This part is a robot's elbow: it turns about y between two cheeks 124 mm apart and carries the forearm's roll drive, whose axis runs along x at z = 40. From the elbow axis, midway between the cheeks, the elbow reducer's output (58 mm across, eight M6 on a 32 mm circle, 72 mm body beyond) bears at y = 38 with 70 N m peak; opposite, an 80 mm bearing sits from y = −69 to −79 with a seal sleeve inboard, and eight lines enter through its middle; the roll drive's 79 mm flange seats at x = 44 with eight M4 on a 71 mm circle, its 56 mm motor reaching back to x = −22, where plugs need access through a 90 mm square cap, centred at x = −42, z = 47, tilted 15° upward. On top, two M10 × 1 unions at x = −10 and 12 let out the tool's air, and an M5 hole at x = 53 takes a hose bracket; an M4 screw on the elbow axis earths the housing, and a 5 mm key laid across each joint sets its zero. A stop pin's buffer, 13.5 mm across, at y = 51.5 to 60.5, 65 mm from the axis, 110° forward of the lower arm's upward line, must be met at −119.3° and +166.3° from straight with up to 11.7 kN; it is for solvent booths, 0.2 bar inside, 400 yearly.

A hollow body with crossing axes and room for cables calls for a cored casting. At 400 a year that means sand casting in A356, on its side about one core, then machining from five sides and painting.

The walls are 5 to 6 mm. A hub of 56 mm radius and 120 mm width turns between the cheeks. On one side a 7 mm web takes the reducer's output in a 58 mm seat; at peak each M6 carries 70 / 0.016 / 8 = 547 N by friction. On the other a spigot, 80 mm outside and 72 mm inside, carries the bearing and lets the cables through. Seat and spigot are held in line within 0.04 mm.

The barrel above has a 79 mm bore for the roll drive and a 58 mm passage for its motor. Its back is cut at 15° and opened for the plugs.

Two ears, 20 mm thick near the tip and 28 mm at the foot, meet the stop pin. Their edges may dent in a runaway.

The model, in FreeCAD:

```python
"""Elbow housing."""

import math

import FreeCAD as App
import Part
from FreeCAD import Vector

X, Y, Z = Vector(1, 0, 0), Vector(0, 1, 0), Vector(0, 0, 1)
ORIGIN = Vector(0, 0, 0)
ELBOW_OFFSET = 40
LIMITS = {"J3": (-119, 166)}
DRAFT, LEAD_IN = 1, 0.5  # degrees of draft; chamfer
PILOT_DEEP = 2.5  # of the seat of a reducer's output: 1.5 of it engages, past both lead-ins
STOCK = 2
SPOT_FACE = 1.6
SLOPE = math.tan(math.radians(DRAFT))
PITCH = {4: 0.7, 5: 0.8}
CLEARANCE = {6: 6.6}
ZERO_KEY = 5

# The reducers of J3 and J4
J3_BODY, J3_OUTPUT, J3_OUTPUT_BOLTS = 72, 58, (32, 8)  # circle, count
J4_FLANGE, J4_LENGTH, J4_BOLTS = 79, 37, (71, 8)

HOLLOW_D = 56
HEAD_W = 60

# Where J3's pin stands in the lower arm, and the two ears that it meets on the next link
PIN_BUFFER = 13.5  # across the polyurethane on its tip
PIN_RADIUS, PIN_LEAN = 65, 110
EAR_Y = 57.5  # the ears' ends
PAST = 0.3  # degrees past each soft limit
EAR_T = (20, 28)
EAR_REACH = 6

SPIGOT_D, SPIGOT_BORE, SPIGOT_END = 80, 72, 79
J3_Y = 38
HUB_R, ELBOW_WALL, BARREL, BARREL_Z, BAND, BAND_X = 56, 5, (92, 98, 28), 42, (100, 104, 31), (38, 62)
BACK_TILT = 15
BACK_REACH = 53
BACK_RIM = 12
CAP_V = 34
CAP_OPENING = (72, 72, 27)
CAP_BOLT = 32.5
J3_WEB, J3_BOSS_R, J3_SPOT_D, J4_X, J4_FLANGE_T, J4_RING_T = 7, 46, 46, 87, 6, 14
J4_PASS = 58
J4_MOTOR_ROOM = 63
J4_SEAT_X = J4_X - J4_LENGTH - J4_FLANGE_T
BARREL_TOP, AIR_PAD, AIR_PORTS = BARREL_Z + BARREL[1] / 2, (44, 20, 2), [-10, 12]
AIR_THREAD = 10


def polar(circle, count):
    turns = [math.radians(180 / count + 360 * k / count) for k in range(count)]
    return [(circle / 2 * math.cos(t), circle / 2 * math.sin(t)) for t in turns]


def outline(*stops):
    """A closed wire through single points and arcs (start, middle, end), with lines between them."""
    edges = []
    for k, stop in enumerate(stops):
        edges.append(Part.LineSegment(stops[k - 1][-1], stop[0]).toShape())
        if len(stop) == 3:
            edges.append(Part.Arc(*stop).toShape())
    return Part.Wire(edges)


def corner_arc(before, at, after, radius, inset=0):
    """The arc that rounds a corner, moved inward by the inset."""
    a, b = (before - at).normalize(), (after - at).normalize()
    half = a.getAngle(b) / 2
    inward = (a + b).normalize()
    centre = at + inward * (radius / math.sin(half))
    run, scale = radius / math.tan(half), (radius - inset) / radius
    return (
        centre + (at + a * run - centre) * scale,
        centre - inward * (radius - inset),
        centre + (at + b * run - centre) * scale,
    )


def barrel_piece(size, x0, x1, inset=0):
    """A rounded rectangle in (y, z), whose top and bottom lean from the parting at y = 0, drawn from x0 to x1."""
    width, height, radius = size[0] - 2 * inset, size[1] - 2 * inset, size[2] - inset
    u, v = width / 2, (height - width * SLOPE) / 2
    flat = [(u, v), (0, height / 2), (-u, v), (-u, -v), (0, -height / 2), (u, -v)]
    points = [Vector(x0, y, BARREL_Z + z) for y, z in flat]
    stops = []
    for k, p in enumerate(points):
        if k in (1, 4):
            stops.append((p,))
        else:
            stops.append(corner_arc(points[k - 1], p, points[(k + 1) % 6], radius))
    return Part.Face(outline(*stops)).extrude(X * (x1 - x0))


def slot(a, b, width, rise):
    """A slot between two centres, extruded along `rise`."""
    out = (b - a).normalize()
    side = out.cross(rise).normalize() * (width / 2)
    end = out * (width / 2)
    return Part.Face(outline((b + side, b + end, b - side), (a - side, a - end, a + side))).extrude(rise)


def ear_section(y, y0, inset):
    face = PIN_BUFFER / 2 - (EAR_Y - 2 - y0) * SLOPE
    foot, root, tip = PIN_RADIUS - 24, HUB_R - y0 * SLOPE - 0.3, PIN_RADIUS + EAR_REACH
    throat = PIN_RADIUS - 1.5 - root  # the blend from the hub ends just under the pin
    r, low = throat + inset, 2 + inset
    start = math.pi - math.asin(low / r)
    blend = tuple(
        Vector(root + throat + r * math.cos(t), y, face - throat + r * math.sin(t))
        for t in (start, (start + math.pi / 2) / 2, math.pi / 2)
    )
    p0, p1 = Vector(foot, y, face), Vector(tip, y, face)
    p2, p3 = Vector(tip - 4, y, face + EAR_T[0]), Vector(foot, y, face + EAR_T[1])
    drop = inset * (p3 - p2).Length / abs(p3.x - p2.x)
    return outline(
        (Vector(foot, y, face - throat + low),),
        blend,
        corner_arc(p0, p1, p2, 3, inset),
        corner_arc(p1, p2, p3, 3, inset),
        (p3 - Z * drop,),
    )


def stop_ears(y0):
    """The two ears that a joint's buffered pin meets, from y0 outward."""
    low, high = LIMITS["J3"]
    ends = sorted(PIN_LEAN + 90 - angle - 360 for angle in (low - PAST, high + PAST))
    ear = Part.makeLoft([ear_section(y0, y0, 0), ear_section(EAR_Y, y0, (EAR_Y - y0) * SLOPE)], True, True)
    return [
        ear.rotated(ORIGIN, Y, ends[0] - 90),
        ear.mirror(ORIGIN, Z).rotated(ORIGIN, Y, ends[1] - 90),
    ]


def behind(reach):
    """All that lies behind the tilted back plane at this reach."""
    return Part.makeBox(100, 300, 400, Vector(-reach - 100, -150, -200)).rotated(ORIGIN, Y, BACK_TILT)


def drilled(at, up, d, depth):
    return [Part.makeCylinder(d / 2, depth, at, up * -1)]


def tapped(at, up, d, depth):
    """A blind thread, with its core drilled two pitches deeper."""
    return drilled(at, up, d, depth) + drilled(at - up * depth, up, d - PITCH[d], 2 * PITCH[d])


def seat(at, up, d, depth):
    """A bore with a lead-in."""
    lead_in = Part.makeCone(d / 2 + LEAD_IN, d / 2, LEAD_IN, at, up * -1)
    return [lead_in] + drilled(at - up * LEAD_IN, up, d, depth - LEAD_IN)


def elbow_skin():
    # The hub, with the stub that carries the 80 mm bearing
    end_r = HUB_R - HEAD_W * SLOPE
    profile = [
        (-SPIGOT_END, 0),
        (HEAD_W, 0),
        (HEAD_W, end_r),
        (0, HUB_R),
        (-HEAD_W, end_r),
        (-HEAD_W, SPIGOT_D / 2),
        (-SPIGOT_END + LEAD_IN, SPIGOT_D / 2),
        (-SPIGOT_END, SPIGOT_D / 2 - LEAD_IN),
        (-SPIGOT_END, 0),
    ]
    hub = Part.Face(Part.makePolygon([Vector(0, y, r) for y, r in profile])).revolve(ORIGIN, Y, 360)
    barrel = barrel_piece(BARREL, -HUB_R - BACK_RIM, BAND_X[0])
    band = barrel_piece(BAND, *BAND_X)
    band = band.makeChamfer(2.5, [e for e in band.Edges if e.BoundBox.XMax < BAND_X[0] + 1])
    pad_x, pad_z = (AIR_PAD[0] - AIR_PAD[1]) / 2, BARREL_TOP - 2
    pad = slot(Vector(-pad_x, 0, pad_z), Vector(pad_x, 0, pad_z), AIR_PAD[1], Z * (2 + AIR_PAD[2]))
    skin = hub.fuse(barrel).removeSplitter()
    skin = skin.multiFuse([band] + stop_ears(J3_Y - 8)).removeSplitter()
    return skin.fuse(pad).cut(behind(BACK_REACH)).removeSplitter()


def elbow_room():
    ring_x, web_y, r = J4_SEAT_X - J4_RING_T, J3_Y - J3_WEB - SPOT_FACE, HUB_R - ELBOW_WALL - 1
    y0 = ELBOW_WALL + 1 - HEAD_W
    room = Part.makeCylinder(r, web_y - y0, Vector(0, y0, 0), Y)
    room = room.fuse(barrel_piece(BARREL, -HUB_R, ring_x, ELBOW_WALL))
    room = room.cut(Part.makeCylinder(J3_BOSS_R, HEAD_W - web_y, Y * web_y, Y))
    room = room.cut(Part.makeCylinder((J4_FLANGE + 10) / 2, BAND_X[1] - ring_x, Vector(ring_x, 0, ELBOW_OFFSET), X))
    room = room.cut(behind(BACK_REACH - BACK_RIM))

    width, height, radius = CAP_OPENING
    opening = Part.makeBox(BACK_RIM + 3, width, height, Vector(-BACK_REACH, -width / 2, CAP_V - height / 2))
    opening = opening.makeFillet(radius, [e for e in opening.Edges if e.BoundBox.XLength > 1])
    opening = opening.rotated(ORIGIN, Y, BACK_TILT)

    bore = Part.makeCylinder(SPIGOT_BORE / 2, SPIGOT_END + 10 - HEAD_W, Vector(0, -SPIGOT_END, 0), Y)
    start = Vector(-HOLLOW_D / 2, 0, ELBOW_OFFSET)
    motor = Part.makeCylinder(J4_MOTOR_ROOM / 2, ring_x - start.x, start, X)
    passage = Part.makeCylinder(J4_PASS / 2 - STOCK, J4_SEAT_X - start.x, start, X)
    return room.multiFuse([opening, bore, motor, passage]).removeSplitter()


part = elbow_skin().cut(elbow_room()).removeSplitter()

# J3's reducer, from the far side
tools = drilled(Y * HEAD_W, Y, J3_BODY + 2, HEAD_W - J3_Y - PILOT_DEEP)
tools += seat(Y * (J3_Y + PILOT_DEEP), Y, J3_OUTPUT, PILOT_DEEP)

# Its screws, the earth and the spot face, from the near side
web_y = J3_Y - J3_WEB
for u, v in polar(*J3_OUTPUT_BOLTS):
    tools += drilled(Vector(u, web_y, v), Y * -1, CLEARANCE[6], J3_WEB)
tools += drilled(Y * web_y, Y * -1, 4, J3_WEB)
tools += drilled(Y * (web_y - SPOT_FACE), Y * -1, J3_SPOT_D, SPOT_FACE)

# J4's reducer and motor
tools += seat(Vector(BAND_X[1], 0, ELBOW_OFFSET), X, J4_FLANGE, BAND_X[1] - J4_SEAT_X)
tools += drilled(Vector(J4_SEAT_X, 0, ELBOW_OFFSET), X, J4_PASS, J4_RING_T)
for u, v in polar(*J4_BOLTS):
    tools += tapped(Vector(J4_SEAT_X, u, ELBOW_OFFSET + v), X, 4, 8)

# The cap on the back
for u in (-CAP_BOLT, CAP_BOLT):
    for v in (-CAP_BOLT, CAP_BOLT):
        for tool in tapped(Vector(-BACK_REACH, u, CAP_V + v), X * -1, 4, 7.5):
            tools.append(tool.rotated(ORIGIN, Y, BACK_TILT))

# two unions for the tool's air, and a plugged blind hole for a hose bracket
for x in AIR_PORTS:
    tools += drilled(Vector(x, 0, BARREL_TOP + AIR_PAD[2]), Z, AIR_THREAD, AIR_PAD[2] + ELBOW_WALL + 0.5)
tools += tapped(Vector(53, 0, BARREL_Z + BAND[1] / 2), Z, 5, 7.5)

# The zeroing key's slots run from their round ends out over the edge
end = Vector(0, HEAD_W - 2, 49)
tools.append(slot(end, end + Z * 9, ZERO_KEY, Y * 2))
end = Vector(BAND_X[1] - 2, 0, ELBOW_OFFSET - 36)
tools.append(slot(end, end - Z * 15, ZERO_KEY, X * 2))

for tool in tools:
    part = part.cut(tool)

result = part.removeSplitter()
Part.show(result)
```
